The base carries a small robot arm on its table and houses the shoulder motor and wiring. Datum: shoulder axis, table face z = 0, x to the rear, mm.
- Table: four M12 bolts on a 200 square centred at x = 35; 6 mm dowels at (35, ±100).
- Top, z = 218: a round plate 151.85 x 12 lies flush, on eight M5 on a 138 circle, first at 22.5°. Its motor, 104 across corners, hangs to z = 98.
- Conduit plate, 139.4 x 5, x = 84.3 to 157.2, top at 217.7: M5 at x = 92 and 146, y = ±61. A nut 53 across corners hangs under it at x = 132.
- End panels at x = -87.5 and 157.5: M3 at y = ±76, z = 11 and 208.
- Two M4 earth screws on bare metal inside, near the rear.
- Load: 550 N m about the axis or 430 N m of tilt, both momentary.
- Table space 320 x 250. 400 a year.

Motor and wiring need a box open at both ends, and 400 a year suits a sand casting in A356 with milled seats. A die would cost too much at that number.

The walls are 8 mm, the floor 10, with its top at z = 12, and the roof 22. The round plate's 12 mm recess then leaves 10 mm of roof for its M5 threads, twice their diameter. The 550 N m puts 550 / 0.069 / 8 = 1.0 kN on each screw, which friction under the plate must hold.

The hollow's corners have 10 mm coves. Without them the lower panel threads, at z = 11, would break through the floor. The foot spreads to 220 mm and is 18 thick. Its sole is relieved by 2 mm between two rails, and the bolts pass through the rails, so they clamp where the base stands.

An opening 100 wide under the conduit plate clears nut and harness. A land milled 2 mm into the floor gives the earth terminals bare metal. Eleven shallow grooves run along each side.

The model, in FreeCAD:

```python
"""Base."""

import math
import FreeCAD as App
import Part
from FreeCAD import Vector

LEAD_IN = 0.5
TAP_DRILL = {3: 2.5, 4: 3.3, 5: 4.2, 10: 8.5, 12: 10.5}
UNDER_THREAD = 2.5  # a blind hole is drilled so much deeper than it is tapped
BASE_FRONT, BASE_REAR, BASE_H = -87.5, 157.5, 218
BASE_MID = (BASE_FRONT + BASE_REAR) / 2
FOOT_W, FOOT_T, FOOT_FILLET = 220, 18, 3
WAIST_W, TOP_W, TOP_BAND_Z = 171, 178, 173  # the sides lean out up to the band, and are upright above it
BASE_WALL, BASE_FLOOR, BASE_ROOF, BASE_COVE = 8, 12, 22, 10
FOOT_PITCH, FOOT_HOLE, DOWEL_HOLE, SPOT_FACE, SPOT_DEPTH = 200, 13, 6, 21, 1
RELIEF_W, RELIEF_H = 183, 2  # the base stands on two rails
FLUTES, FLUTE_TOP, FLUTE_PITCH, FLUTE_DEPTH = 11, 69, 4.5, 0.8  # 90 degree lines along both sides
FLOOR_EARTHS = [(144, -20), (144, 20)]
LAND_FRONT, LAND_W, LAND_Z, LAND_R = 114, 70, BASE_FLOOR - 2, 9  # milled and left unpainted for the earth terminals
MOTOR_WAY = 118  # cored opening for the shoulder motor
PANEL_SCREWS = [(y, z) for y in (-76, 76) for z in (11, 208)]
PANEL_THREAD = 9
LID_FRONT, LID_W, LID_T, LID_R, LID_PLAY = 84, 140, 5, 9, 0.3  # the conduit plate and its recess
LID_Z = BASE_H - LID_PLAY - LID_T
LID_SCREWS = [(x, y) for x in (92, 146) for y in (-61, 61)]
NOTCH_FRONT, NOTCH_W = 102, 100  # harness opening under the conduit plate
SUPPORT_D = 152
SUPPORT_T = 12
SUPPORT_CIRCLE = 138
SUPPORT_SCREWS = 8
SUPPORT_START = 22.5
SUPPORT_Z = BASE_H - SUPPORT_T
FOOT_HOLES = [(BASE_MID + i * FOOT_PITCH / 2, j * FOOT_PITCH / 2) for i in (-1, 1) for j in (-1, 1)]
DOWEL_HOLES = [(BASE_MID, j * FOOT_PITCH / 2) for j in (-1, 1)]
FLUTE_Z = [FLUTE_TOP - k * FLUTE_PITCH for k in range(FLUTES)]


def polar(r, angle):
    return r * math.cos(math.radians(angle)), r * math.sin(math.radians(angle))


def circle_of(d, count, start=0):
    return [polar(d / 2, start + k * 360 / count) for k in range(count)]


def base_side(z):
    """Half the base's width at that height."""
    return min(WAIST_W + (TOP_W - WAIST_W) * (z - FOOT_T) / (TOP_BAND_Z - FOOT_T), TOP_W) / 2


SUPPORT_HOLES = circle_of(SUPPORT_CIRCLE, SUPPORT_SCREWS, SUPPORT_START)


def holes(d, z0, z1, at=((0, 0),)):
    return [Part.makeCylinder(d / 2, z1 - z0, Vector(x, y, z0)) for x, y in at]


def blind_threads(m, x, depth, at):
    """Tapped holes from the end face at x; a negative depth goes to the front."""
    way = Vector(math.copysign(1, depth), 0, 0)
    bores = []
    for y, z in at:
        bores.append(Part.makeCylinder(m / 2, abs(depth), Vector(x, y, z), way))
        bores.append(Part.makeCylinder(TAP_DRILL[m] / 2, abs(depth) + UNDER_THREAD, Vector(x, y, z), way))
    return bores


def seat(d, mouth, floor):
    """A round seat with a lead-in at its mouth."""
    return [
        Part.makeCylinder(d / 2, mouth - floor, Vector(0, 0, floor)),
        Part.makeCone(d / 2, d / 2 + LEAD_IN, LEAD_IN, Vector(0, 0, mouth - LEAD_IN)),
    ]


def full_length(points):
    """A section, as (y, z), run from the front to the rear."""
    corners = [Vector(BASE_FRONT, y, z) for y, z in points]
    return Part.Face(Part.makePolygon(corners + corners[:1])).extrude(Vector(length, 0, 0))


def edges_along_x(shape):
    return [e for e in shape.Edges if e.BoundBox.XLength > 1]


def base_body():
    half = [(FOOT_W / 2, 0), (FOOT_W / 2, FOOT_T), (WAIST_W / 2, FOOT_T), (TOP_W / 2, TOP_BAND_Z), (TOP_W / 2, BASE_H)]
    body = full_length(half + [(-y, z) for y, z in half[::-1]])
    corners = [
        e for e in edges_along_x(body)
        if abs(abs(e.CenterOfMass.y) - WAIST_W / 2) < 0.01 and abs(e.CenterOfMass.z - FOOT_T) < 0.01
    ]
    return body.makeFillet(FOOT_FILLET, corners)


def base_room():
    """The hollow, which runs from the front to the rear."""
    half = [(base_side(z) - BASE_WALL, z) for z in (BASE_FLOOR, BASE_H - BASE_ROOF)]
    room = full_length(half + [(-y, z) for y, z in half[::-1]])
    return room.makeFillet(BASE_COVE, edges_along_x(room))


def rear_opening(front, width, z0, z1, r=LID_R, rear=BASE_REAR):
    """An opening with round front corners that runs out at the rear."""
    opening = Part.makeBox(rear - front, width, z1 - z0, Vector(front, -width / 2, z0))
    corners = [
        e for e in opening.Edges
        if abs(e.CenterOfMass.x - front) < 0.01 and abs(e.CenterOfMass.y) > 1
    ]
    return opening.makeFillet(r, corners)


def earth_land():
    land = Part.makeBox(BASE_REAR - LAND_FRONT, LAND_W, 3 * LAND_R, Vector(LAND_FRONT, -LAND_W / 2, LAND_Z))
    return land.makeFillet(LAND_R, edges_along_x(land))


def flute(y, z):
    return full_length([(y + FLUTE_DEPTH, z), (y, z + FLUTE_DEPTH), (y - FLUTE_DEPTH, z), (y, z - FLUTE_DEPTH)])


length = BASE_REAR - BASE_FRONT
cuts = [flute(side * base_side(z), z) for z in FLUTE_Z for side in (-1, 1)]
cuts.append(base_room())
cuts.append(earth_land())
cuts.append(Part.makeBox(length, RELIEF_W, RELIEF_H, Vector(BASE_FRONT, -RELIEF_W / 2, 0)))
cuts += seat(SUPPORT_D, BASE_H, SUPPORT_Z)
cuts += holes(MOTOR_WAY, BASE_H - BASE_ROOF, BASE_H)
cuts += holes(5, BASE_H - BASE_ROOF, SUPPORT_Z, SUPPORT_HOLES)
cuts.append(rear_opening(LID_FRONT, LID_W, LID_Z, BASE_H))
cuts.append(rear_opening(NOTCH_FRONT, NOTCH_W, BASE_H - BASE_ROOF, BASE_H))
cuts += holes(5, BASE_H - BASE_ROOF, BASE_H, LID_SCREWS)
cuts += holes(FOOT_HOLE, 0, FOOT_T, FOOT_HOLES)
cuts += holes(SPOT_FACE, FOOT_T - SPOT_DEPTH, FOOT_T, FOOT_HOLES)
cuts += holes(DOWEL_HOLE, 0, FOOT_T, DOWEL_HOLES)
cuts += holes(4, 0, BASE_FLOOR, FLOOR_EARTHS)
cuts += blind_threads(3, BASE_FRONT, PANEL_THREAD, PANEL_SCREWS)
cuts += blind_threads(3, BASE_REAR, -PANEL_THREAD, PANEL_SCREWS)

base = base_body()
for tool in cuts:
    base = base.cut(tool)

result = base.removeSplitter()
Part.show(result)
```
